At 1,800 rpm the field coils of a four-pole rotor try to bow out sideways into the gaps between the poles. Each gap needs a support; that makes 400 a year.

- The flat sides of two neighbouring coils face each other at right angles. Extended inward, they would meet 188.1 mm from the shaft's axis.
- Each side is flat from 149 to 190 mm from the axis, measured along its pole. The pole shoes begin at 190 mm.
- In the gap's middle the core has a flat 174 mm from the axis, with three M12 threads 150 mm apart.
- The core is 500 mm long. Nothing may pass a radius of 247 mm.
- Each coil side, 8.4 kg centred 109 mm off its pole's middle plane, pushes with 8.4 × 188.5² × 0.109 = 33 kN.
- The part lies between magnetic poles of opposite sign.

Two coil sides at right angles call for a wedge with 45° flanks, pulled inward by bolts. It is 28 mm high, 23.8 mm wide inside and 79.8 mm outside. Its flanks cover almost the full height of the coils' flat sides. It ends 26 mm short of the core, so the bolts pull it on to the coils and not on to the steel.

Aluminium 6061-T6 doesn't lead flux from pole to pole, and it is light. The 1.6 kg wedge adds about 12 kN of its own; a steel one would add 36 kN. With the coils' 2 × 33 × 0.707 = 47 kN the bolts hold 59 kN.

Three 13.5 mm holes stand 150 mm apart. Over 420 mm of length the load is 140 N/mm. Between bolts that gives at most 140 × 150² / 8 / 3,310 = 119 MPa at a hole, about half the alloy's yield.

The section is constant, so each wedge is sawn from bevelled strip and drilled.

The part in CadQuery (millimetres):

```python
"""Coil wedge."""

import math
import cadquery as cq

CLEAR = {4: 4.5, 5: 5.5, 6: 6.6, 8: 9, 10: 11, 12: 13.5, 16: 17.5, 20: 22}
SIDES = (-1, 1)
POLE_W = 170
COIL_W = 48
WEDGE_R = (200, 228)
WEDGE_L = 420
WEDGE_BOLT_X = (-150, 0, 150)


def wedge_section():
    apex = math.sqrt(2) * (POLE_W / 2 + COIL_W)
    return [(s * (r - apex), r) for s in SIDES for r in WEDGE_R[::s]]


wedge = (
    cq.Workplane("YZ")
    .polyline(wedge_section())
    .close()
    .extrude(WEDGE_L / 2, both=True)
    .faces(">Z")
    .workplane(origin=(0, 0, 0))
    .pushPoints([(x, 0) for x in WEDGE_BOLT_X])
    .hole(CLEAR[12])
)

result = wedge
```
